- Body of a half-rack pump controller: carries every unit, hangs from the front panel or stands on four feet. 1,500 a year, dry room air.
- Datum, mm: x from rear edge, y from centre line, z from underside.
- Room: 219 wide, 130 high; panel back at x 453. Corner x<45, y<−14 stays free.
- Panel: M3 at y ±98, z 39.25/78.25/101.25; 61 Nm.
- Floor, M3: supply (348.5/404.5,±85.5); filter (35/91,4); shield (79/186/310,−28); rear wall (10,15.5); heat sink (173/324,84.5); boards (96/159,−10) (99,35) (158,40) (171/326,−2) (220,16) (294,33) (90/218,−97/−47) (121/171,−72) (236,−97/−39) (324,−86/−39). Earth, M4: (40,42) (78,−50).
- Sides, M3: cover x 80/250/420, z 102.5; rear wall z 24/72, x 18 at +y, 63 at −y.
- +y side only: brake x 48/146, z 22/90; heat sink x 173/324, z 87.1, needing float.
- Fuse opening 40×50 at (134.5,−3.5); frame studs 64 apart along y.
- Air enters below, ahead of x 415 and near the heat sink.
- Plugging in pushes the recess wall's foot inwards at (46.5,−23).

Everything fastens to a floor or a side, so one U of 1.5 mm galvanised steel does the job. It is punched and folded, 216 mm wide and 112.5 mm high, with the free corner cut out of floor and side.

- **Front:** both sides turn in as 16 mm lips behind the panel, each with three stud holes. Slots of 2 mm at the lip ends let them fold. Their bending under the 61 Nm is to be tested.
- **Fixings:** most floor points are 3 mm holes for pressed-in studs, so no thread depends on thin sheet. Outside screws, apart from the feet's and the two with float, are countersunk 1.1 mm deep and end flush.
- **Heat sink float:** its two side holes are 4.5 mm for M3, giving 0.75 mm all round. The sink is located by its feet and then drawn to the side.
- **Air:** two fields of 3.4 mm holes at 5 mm pitch leave 1.6 mm webs, just over the sheet thickness.
- **Recess wall:** a lanced bridge 2 mm high stands 0.25 mm behind its foot and stops it when a plug is pushed in.

The model, in build123d:

```python
"""Chassis."""

from math import radians, sin
from build123d import *

DEPTH, WIDTH, HEIGHT = 453, 216, 112.5
RECESS, STEP_Y = 45, -14
SHEET = 1.5
RELIEF = 2
SCREW_EDGE = 10
SIDE = WIDTH / 2
PANEL_T = 3
LIP_W, LIP_Z = 16, (33, 108)  # the sides turn in behind the panel
RAIL_STUD_Y = 45
WALL_SCREW_X = 18
HEEL_STUD = (SCREW_EDGE, 15.5)
M3 = 3
M4 = 4
M3_CLEAR = 3.4
M3_SINK = 5.6
STUD_CLEAR = 4
PCB = 1.6
RIB_HOLE = 4.5
VENT_PITCH = 5
VENT_ROW = VENT_PITCH * sin(radians(60))
FLOOR_VENTS = [((418, -77.5), 7, 32, 3.4), ((237, 33.5), 11, 12, 3.4)]
HATCH_AT, HATCH, HATCH_CORNER, HATCH_PITCH = (134.5, -3.5), (40, 50), 3, 40
FRAME_PITCH = 64
FEET_AT = [(76, -89), (12.5, 94), (427, -90), (427, 90)]
FOOT_HOLE = 5.4
WALL_STOP_AT, WALL_STOP = (48.5, -23), (11, 3.5, 2)  # lanced bridge: length, width, height
INLET_AT = (4, 30)
POST = 15
BOARD_Z = SHEET + POST
BOARD_TOP = BOARD_Z + PCB
SINK_Y, SINK_X = 84.5, (173, 324)
SCREWED = [(99, 35), (220, 16), (294, 33), (324, -86)]  # posts that are screwed from below; the others stand on studs
MAINS = ((90, -16), (74, 62), [SCREWED[0], (159, -10), (96, -10), (158, 40)])
DRIVE = ((165, -8), (167, 100), [*SCREWED[1:3], (171, -2), (326, -2)])
AMPLIFIER = ((84, -103), (140, 62), [*[(x, y) for x in (90, 218) for y in (-97, -47)], (121, -72), (171, -72)])
CONTROL = ((230, -103), (100, 78), [SCREWED[3], (236, -97), (236, -39), (324, -39)])
POSTS = MAINS[2] + DRIVE[2] + AMPLIFIER[2] + CONTROL[2]
SINK_POSTS = [(x, SINK_Y) for x in SINK_X]
HATCH_POSTS = [(HATCH_AT[0], HATCH_AT[1] + s * HATCH_PITCH / 2) for s in (-1, 1)]
SINK_H = 69
FILTER_AT = (63, INLET_AT[0])
FILTER_PITCH = 56
SUPPLY_AT = (376.5, 0)
SUPPLY_PITCH = (56, 171)
EARTH_AT = [(40, 42), (78, -50)]
RESISTOR_AT = (97, 56)
RESISTOR_PITCH = (98, 68)
SHIELD_Y = -19
SHIELD_STUDS = [(x, SHIELD_Y - SCREW_EDGE + 1) for x in (79, 186, 310)]
UNDER = (Align.CENTER, Align.CENTER, Align.MAX)


def below(x, y):
    return Pos(x, y) * Rot(X=180)


def side(s, x, z):
    return Pos(x, s * SIDE, z) * Rot(X=-90 * s)


def moved(places, z, flip=False):
    return [p * Pos(Z=z) * Rot(X=180 * flip) for p in places]


def pattern(place, dx, dy):
    return [place * Pos(x, y) for x in sorted({-dx / 2, dx / 2}) for y in sorted({-dy / 2, dy / 2})]


def level(points, z=0):
    return [Pos(x, y, z) for x, y in points]


FRONT = Plane.YZ.offset(DEPTH + PANEL_T).location * Pos(Y=HEIGHT / 2)
LIP_STUDS = [(x, y) for x in (SCREW_EDGE - SIDE, SIDE - SCREW_EDGE) for y in (-17, 22, RAIL_STUD_Y)]
SIDE_SCREWS = [side(s, x, HEIGHT - SCREW_EDGE) for s in (-1, 1) for x in (80, 250, 420)]
WALL_SCREWS = [side(s, x + WALL_SCREW_X, z) for s, x in ((-1, RECESS), (1, 0)) for z in (24, 72)]
FLOOR_SCREWS, SINK_SCREWS, HATCH_SCREWS, FEET = ([below(*p) for p in ps] for ps in (SCREWED, SINK_POSTS, HATCH_POSTS, FEET_AT))
UNIT_STUDS = pattern(Pos(*FILTER_AT), FILTER_PITCH, 0) + pattern(Pos(*SUPPLY_AT), *SUPPLY_PITCH) + pattern(Pos(*HATCH_AT), 0, FRAME_PITCH)
FLOOR_STUDS = level([p for p in POSTS if p not in SCREWED] + SHIELD_STUDS + [HEEL_STUD]) + UNIT_STUDS
RESISTOR_SCREWS = pattern(side(1, *RESISTOR_AT), *RESISTOR_PITCH)
RIB_SCREWS = [side(1, x, BOARD_TOP + SINK_H) for x in SINK_X]


def folded(plane, thickness, *middle_line):
    """The section of a folded sheet."""
    with BuildSketch(plane) as section:
        with BuildLine():
            FilletPolyline(*middle_line, radius=1.5 * thickness)
        trace(line_width=thickness)
    return section.sketch


def block(x, y, z, mode=Mode.ADD):
    with Locations((sum(x) / 2, sum(y) / 2, sum(z) / 2)):
        Box(*(abs(b - a) for a, b in (x, y, z)), mode=mode)


def holes(places, d, depth=SHEET):
    with Locations(*places):
        Cylinder(d / 2, depth, align=UNDER, mode=Mode.SUBTRACT)


def windows(places, size, depth=SHEET):
    with Locations(*places):
        Box(*size, depth, align=UNDER, mode=Mode.SUBTRACT)


def countersinks(places):
    with Locations(*places):
        CounterSinkHole(M3_CLEAR / 2, M3_SINK / 2, SHEET, 90)


def bridges(places, length, width, height):
    """Lanced bridges, pushed inward."""
    ridge = [(-length / 2, 0), (height - length / 2, -height), (length / 2 - height, -height), (length / 2, 0)]
    with BuildSketch(Plane.XZ) as strap:
        Polygon(*[(x, z - SHEET) for x, z in ridge], *ridge[::-1], align=None)
    windows(places, (length, width))
    for place in places:
        extrude(place * strap.sketch, width / 2, both=True)


def vents(first, rows, count, d):
    with BuildSketch() as field:
        with Locations([(first[0] + i * VENT_ROW, first[1] + (j + i % 2 / 2) * VENT_PITCH) for i in range(rows) for j in range(count - i % 2)]):
            Circle(d / 2)
    return field.sketch


middle, lip_x = SIDE - SHEET / 2, DEPTH - SHEET / 2
root = DEPTH - 2 * SHEET - 1
with BuildPart() as chassis:
    extrude(folded(Plane.YZ, SHEET, (-middle, HEIGHT), (-middle, SHEET / 2), (middle, SHEET / 2), (middle, HEIGHT)), DEPTH, dir=(1, 0, 0))
    block((0, RECESS), (-SIDE, STEP_Y), (0, HEIGHT), Mode.SUBTRACT)
    block((root, DEPTH), (-SIDE, SIDE), (LIP_Z[0] - RELIEF, LIP_Z[1] + RELIEF), Mode.SUBTRACT)
    for s in (-1, 1):
        lip = folded(Plane.XY.offset(LIP_Z[0]), SHEET, (root, s * middle), (lip_x, s * middle), (lip_x, s * (SIDE - LIP_W)))
        extrude(lip, LIP_Z[1] - LIP_Z[0], dir=(0, 0, 1))
    holes([FRONT * p for p in level(LIP_STUDS, -PANEL_T)], STUD_CLEAR)
    countersinks(SIDE_SCREWS + WALL_SCREWS + FLOOR_SCREWS + SINK_SCREWS + RESISTOR_SCREWS)
    holes(RIB_SCREWS, RIB_HOLE)
    holes(moved(FLOOR_STUDS, SHEET), M3)
    holes(level(EARTH_AT, SHEET), M4)
    holes(FEET, FOOT_HOLE)
    windows([below(*HATCH_AT)], HATCH)
    holes(pattern(below(*HATCH_AT), *HATCH), HATCH_CORNER)
    bridges([below(*WALL_STOP_AT) * Rot(Z=90)], *WALL_STOP)
    for field in FLOOR_VENTS:
        extrude(vents(*field), SHEET, mode=Mode.SUBTRACT)

result = chassis.part
```
